This hatch closes the battery well in the underside of a floor-cleaning robot, and the owner opens it with a screwdriver to change the pack. Taking the pack's centre in plan as datum, the pack is 134 mm wide and 37 deep; a bay for its plug reaches from 58 to 83 right and from 4.5 forward to 18.5 back; the well's opening is 0.8 larger all round. The opening's edge and the ends of the screw bosses lie 2.5 mm up in a recess of the underside, which follows the hatch's outline with 0.2 to spare all round. Bosses for two 2.2 mm thread-forming screws lie 13 right and 25 back, and 32 left and 25 forward. The pack's lower face is 2.5 mm above the robot's underside, which nothing but screw heads may pass. The pack weighs 0.42 kg; allow ten times its weight for a knock. 50,000 a year.

The hatch fills the 2.5 mm between pack and underside, so it carries the pack directly and ends level with the chassis. Its outline lies 2.4 mm outside pack and plug bay. That gives 1.6 mm of overlap on the edge of the opening all round.

Two round ears, 10 mm across, take the screws. Each has a counterbore 1.2 mm deep, which sinks most of the head and leaves 1.3 mm of plastic under it.

In a knock the pack presses with 41 N. About 23 N of that hangs on the longer side of the line between the screws, with a lever of some 38 mm: 890 N·mm on a section of 41.8 x 2.5²/6 = 43.5 mm³, or 20 MPa. PC-ABS takes that with room to spare and stays tough when it scrapes over a sill. The plate is moulded flat, gated at one end.

CAD program (build123d, mm):

```python
"""Battery hatch, as it sits in the robot: origin on the floor under the robot's centre, z up, front toward -y, right toward -x.
The pack's centre in plan lies at x = 18, y = -90.5."""

from build123d import *

DRAFT = 1
SMALL = {"pilot": 1.7, "clear": 2.5, "boss": 4.6}     # ST2.2 thread-forming screw
CLEARANCE, FLOOR_Z = 11, 13.5               # underside and top of the chassis floor
BATTERY_X = (-49, 85)
BATTERY_Y = (-109, -72)
PLUG_BAY = (-65, -40, -95, -72)             # beside the pack, under its socket
HATCH_SCREWS = [(5, -65.5), (50, -115.5)]


def box(x0, x1, y0, y1, r=0, inset=0):
    """A rectangle by its sides, with corner radius r, less an inset all round."""
    with BuildSketch() as sketch:
        with Locations(((x0 + x1) / 2, (y0 + y1) / 2)):
            w, h = abs(x1 - x0) - 2 * inset, abs(y1 - y0) - 2 * inset
            RectangleRounded(w, h, r - inset) if r > max(inset, 0) else Rectangle(w, h)
    return sketch.sketch


def circles(points, d):
    with BuildSketch() as sketch:
        with Locations(*[tuple(p[:2]) for p in points]):
            Circle(d / 2)
    return sketch.sketch


def prism(outline, wide, narrow, along="z", draft=DRAFT):
    """The outline drawn from level `wide` to level `narrow`, where draft has made it smaller.
    Along x it lies in (y, z), along y in (x, z)."""
    plane = {"x": Plane.YZ.offset(wide), "y": Plane.XZ.offset(-wide), "z": Plane.XY.offset(wide)}[along]
    way = Vector(*[narrow - wide if axis == along else 0 for axis in "xyz"])
    solids = [Solid.extrude(face, way) for face in (plane.location * outline).faces()]
    if draft:
        sides = lambda solid: [f for f in solid.faces() if abs(f.normal_at().dot(way.normalized())) < 0.5]
        solids = [solid.draft(sides(solid), Plane(plane.origin, z_dir=way), draft) for solid in solids]
    return Part(solids)


def pad(outline, wide, narrow, along="z", draft=DRAFT):
    add(prism(outline, wide, narrow, along, draft))


def pocket(outline, wide, narrow, along="z", draft=DRAFT):
    add(prism(outline, wide, narrow, along, draft), mode=Mode.SUBTRACT)


def block(outline, start, end, along="z"):
    pad(outline, start, end, along, 0)


def pierce(outline, start, end, along="z"):
    pocket(outline, start, end, along, 0)


def battery_plan(inset=0):
    return box(*BATTERY_X, *BATTERY_Y, 3, inset)


def well_plan(inset):
    return battery_plan(inset) + box(*PLUG_BAY, 3, inset)


def hatch_plan(inset=0):
    return well_plan(inset - 2.4) + circles(HATCH_SCREWS, 10 - 2 * inset)


with BuildPart() as part:
    block(hatch_plan(), CLEARANCE, FLOOR_Z)
    pierce(circles(HATCH_SCREWS, 4.8), CLEARANCE, CLEARANCE + 1.2)
    pierce(circles(HATCH_SCREWS, SMALL["clear"]), CLEARANCE, FLOOR_Z)

result = part.part
```
